- Rear cover of a greenhouse robot: closes the body's end and the inner sides of two wheel arches, and carries the controls.
- Datum: robot's centre, x across, y rearward, z from the ground.
- Frame: end plate's face at y = 205; four M4 screws from inside at x = ±48, z = 169 and 210.5.
- Deck: underside z = 220. Its seal needs a land at z = 218, y = 205 to 211, x = ±94; the deck's middle ends at y = 216.
- Side covers, 1.5 mm thick, overlap it. Their outer corners are (±162, 248, 220), (±180, 150, 185), (±189, 0, 167.5) and (±160, 120, 114).
- Controls at x = 38, 0 and -38: 19 mm switch, 32 x 18 mm voltmeter, 16 mm charging socket standing 8.5 mm proud.
- A radio aerial sits inside.
- Screwdrivers pass lengthwise below z = 156.
- A steel bumper stands behind it, from y = 265; its bent tips reach forward to y = 253.
- Daylight, drips. 100 a year for three years.

Folded metal would need several pieces for this shape and would blind the aerial. Over 300 pieces a mould pays, so it is ASA, which stands daylight, with 3 mm walls.

Everything draws along y, with 0.7 degrees of draft on the walls and 1 degree on the bosses. The body stops at z = 158, above the screwdrivers. Only the two cheeks go lower, to close the arches. They thin to a blunt 1.1 mm edge where they tuck under the side covers.

The top is cut down to the seal's land, then slopes away from y = 212, so drips from the deck run off outside.

The controls sit in a recess of 140 x 30 mm whose floor is at y = 230. It is about 10 mm deep at mid-height, so the charging socket ends nearly flush with the skin.

Four 10 mm bosses take heat-set M4 inserts. They are cored down to the wall against sink marks, and the upper two are webbed to the roof. Their insert holes are 5.6 mm, since 5 mm would be 0.6 mm too tight for the usual M4 insert. That leaves 2.2 mm of wall round the hole; a 9 mm boss would keep only 1.7 mm.

The model, in build123d:

```python
"""Tail."""

import math
from build123d import *

BELLY_Z = 112
DECK_Z = 220
SIDES = (1, -1)
FRAME_T = 2
END_Y = 205
BROW, HIP, WAIST, SILL = Vector(162, 248, DECK_Z), Vector(180, 150, 185), Vector(189, 0, 167.5), Vector(160, 120, BELLY_Z + FRAME_T)
SHELL_T = 1.5
SHELL_GAP = 0.3
NOSE_WALL, CHEEK_EDGE, CHIN_Y, CHIN_Z, JAW_Y, JAW_Z, ARCH_Y = 3, 1.1, 240, 188, 228, 158, 196
NOTCH_X, NOTCH_FRONT_X, NOTCH_BACK_X, NOTCH_Z = 120, 101, 98, 209
NOTCH_Y = 212
FOAM_FITTED = 2
LIGHT_Z = 198
NOSE_BOSSES, NOSE_BOSS_D, BOSS_REACH = [(s * 48, z) for s in SIDES for z in (169, 210.5)], 10, 40  # a straight driver reaches them from inside the frame
DRAFT, BOSS_DRAFT = 0.7, 1  # of walls and bosses; the mould opens along y
PANEL_W, PANEL_H, PANEL_Y, PANEL_Z, PANEL_PITCH = 140, 30, 230, 190, 38  # the tail's controls
X, Y, Z = Vector(1, 0, 0), Vector(0, 1, 0), Vector(0, 0, 1)
UP = (Align.CENTER, Align.CENTER, Align.MIN)


def seat(at, z=Z, x=None):
    return Plane(at, x_dir=x, z_dir=z).location


def outline(corners, plane=Plane.XY):
    """A polygon; a corner with a third number is rounded by that radius."""
    with BuildSketch() as flat:
        Polygon(*[c[:2] for c in corners], align=None)
        for radius in sorted({c[2] for c in corners if len(c) > 2}):
            fillet([v for v in flat.vertices() if any(c[2:] == (radius,) and math.dist(c[:2], (v.X, v.Y)) < 1e-4 for c in corners)], radius)
    face = flat.face()
    return plane * (face if face.normal_at().Z > 0 else -face)


def paired(half):
    """A symmetric outline from its half on the +x side."""
    return half + [(-p[0], *p[1:]) for p in reversed(half)]


def faceted(*planes):
    """The convex body that lies behind all of these planes."""
    with BuildPart() as body:
        Box(900, 900, 900)
        for plane in planes:
            split(bisect_by=plane, keep=Keep.BOTTOM)
    return body.part


def facet(a, b, c, outward):
    normal = (Vector(b) - Vector(a)).cross(Vector(c) - Vector(a))
    return Plane(a, z_dir=normal * math.copysign(1, normal.dot(outward)))


def both_sides(plane):
    o, n = plane.origin, plane.z_dir
    return [plane, Plane((-o.X, o.Y, o.Z), z_dir=(-n.X, n.Y, n.Z))]


SHOULDER, FLANK, ARCH = facet(BROW, HIP, WAIST, X), facet(HIP, WAIST, SILL, X), facet(BROW, HIP, SILL, X)


def drafted(plane, y):
    """A plane that lies along the mould's pull, leant in toward the rear from y on."""
    return Plane(plane.origin + Y * (y - plane.origin.Y), z_dir=plane.z_dir + Y * math.tan(math.radians(DRAFT)))


BROW_FACE, CHIN_FACE = facet(BROW, (0, BROW.Y, BROW.Z), (0, CHIN_Y, CHIN_Z), Y), facet((1, CHIN_Y, CHIN_Z), (0, CHIN_Y, CHIN_Z), (0, JAW_Y, JAW_Z), Y)


def screw_boss(x, z):
    """Behind the tail's face; an upper one is webbed to the wall above it."""
    with BuildPart() as boss:
        with BuildSketch(Plane((x, END_Y - 1, z), X, Y)):
            Circle(NOSE_BOSS_D / 2)
            if z > LIGHT_Z:
                Rectangle(NOSE_BOSS_D, NOSE_BOSS_D, align=(Align.CENTER, Align.MAX))
        extrude(amount=BOSS_REACH, taper=-BOSS_DRAFT)
    return boss.part


def end_cover(*recesses):
    """The moulded black end of the shell, with its two wheel-arch cheeks. Each recess(grow) is a pocket in its face."""
    under_shell = [*both_sides(drafted(SHOULDER.offset(-SHELL_T - SHELL_GAP), HIP.Y)), *both_sides(FLANK.offset(-SHELL_T - SHELL_GAP))]
    skin = [drafted(Plane.XY.offset(DECK_Z - SHELL_GAP), END_Y), drafted(Plane((0, 0, JAW_Z), z_dir=-Z), END_Y), BROW_FACE, CHIN_FACE, *both_sides(ARCH), *under_shell[:2]]
    low, land = (NOTCH_FRONT_X, BROW.Y, NOTCH_Z), drafted(Plane.XY.offset(DECK_Z - FOAM_FITTED), END_Y)
    flanks = both_sides(facet(low, (NOTCH_BACK_X, END_Y, DECK_Z), (NOTCH_X, BROW.Y, DECK_Z), -Z))
    notches = [[floor, *flanks] for floor in (facet(low, (0, BROW.Y, NOTCH_Z), (0, NOTCH_Y, land.origin.Z), -Z), Plane(land.origin, z_dir=-land.z_dir))]
    hem = facet(SILL, (0, SILL.Y, SILL.Z), (0, ARCH_Y, JAW_Z), -Z)
    outer = faceted(*skin, Plane((0, END_Y, 0), z_dir=-Y)) - [faceted(*notch) for notch in notches]
    hollow = faceted(*[p.offset(-NOSE_WALL) for p in skin], Plane((0, END_Y - 1, 0), z_dir=-Y)) - [faceted(*[p.offset(NOSE_WALL) for p in notch]) for notch in notches]
    hollow -= [recess(NOSE_WALL) for recess in recesses]
    bosses, lean = [seat((x, END_Y, z), Y) for x, z in NOSE_BOSSES], BOSS_REACH * math.tan(math.radians(BOSS_DRAFT))
    room = hollow - [screw_boss(x, z) for x, z in NOSE_BOSSES]
    with BuildPart() as cover:
        add(outer)
        for k, arch in enumerate(both_sides(ARCH)):
            # Each cheek tucks under the side shell and ends there in a blunt edge.
            tucks = [Plane(arch.offset(CHEEK_EDGE - NOSE_WALL).intersect(p).position, z_dir=p.z_dir - arch.z_dir * p.z_dir.dot(arch.z_dir)) for p in under_shell[k::2]]
            cheek = [arch, Plane(arch.offset(-NOSE_WALL).origin, z_dir=-arch.z_dir), *under_shell, *tucks, Plane((0, END_Y, 0), z_dir=Y)]
            add(faceted(*cheek, hem, Plane((0, ARCH_Y, 0), z_dir=Y)))
            add(faceted(*cheek, Plane((0, 0, JAW_Z), z_dir=-Z), Plane((0, ARCH_Y, 0), z_dir=-Y)))
        add(room, mode=Mode.SUBTRACT)
        for recess in recesses:
            add(recess(0), mode=Mode.SUBTRACT)
        for boss in bosses:
            add(hollow & boss * Solid.make_cone(2.6, 2.6 - lean, BOSS_REACH), mode=Mode.SUBTRACT)  # cored down to the wall
        with Locations(*bosses):
            Cylinder(5.6 / 2, 7, align=UP, mode=Mode.SUBTRACT)  # for heat-set M4 inserts
    return cover.part


def pocket(mouth, y, grow, *floor):
    """A drafted pocket from y to the rear, its floor cut by these planes; grown by a wall, it is the pocket's back."""
    with BuildPart() as recess:
        with BuildSketch(Plane.XZ.offset(grow - y)):
            add(outline(mouth))
            if grow:
                offset(amount=grow, kind=Kind.INTERSECTION)
        extrude(amount=40, dir=Y, taper=-DRAFT)
        for plane in floor:
            split(bisect_by=plane.offset(grow), keep=Keep.BOTTOM)
    return recess.part


def panel_recess(grow):
    return pocket(paired([(PANEL_W / 2, PANEL_Z + s * PANEL_H / 2) for s in SIDES]), PANEL_Y, grow)


def panel_holes():
    with BuildPart() as openings:
        with BuildSketch(Plane((0, PANEL_Y, PANEL_Z), X, Y)):
            RectangleRounded(32.3, 18.3, 0.5)  # voltmeter
            for x, d in ((PANEL_PITCH, 19.3), (-PANEL_PITCH, 16.3)):  # power switch, GX16 socket
                with Locations((x, 0)):
                    Circle(d / 2)
        extrude(amount=-NOSE_WALL)
    return openings.part


cover, openings = end_cover(panel_recess), panel_holes()
with BuildPart() as tail:
    add(cover)
    add(openings, mode=Mode.SUBTRACT)

result = tail.part
```
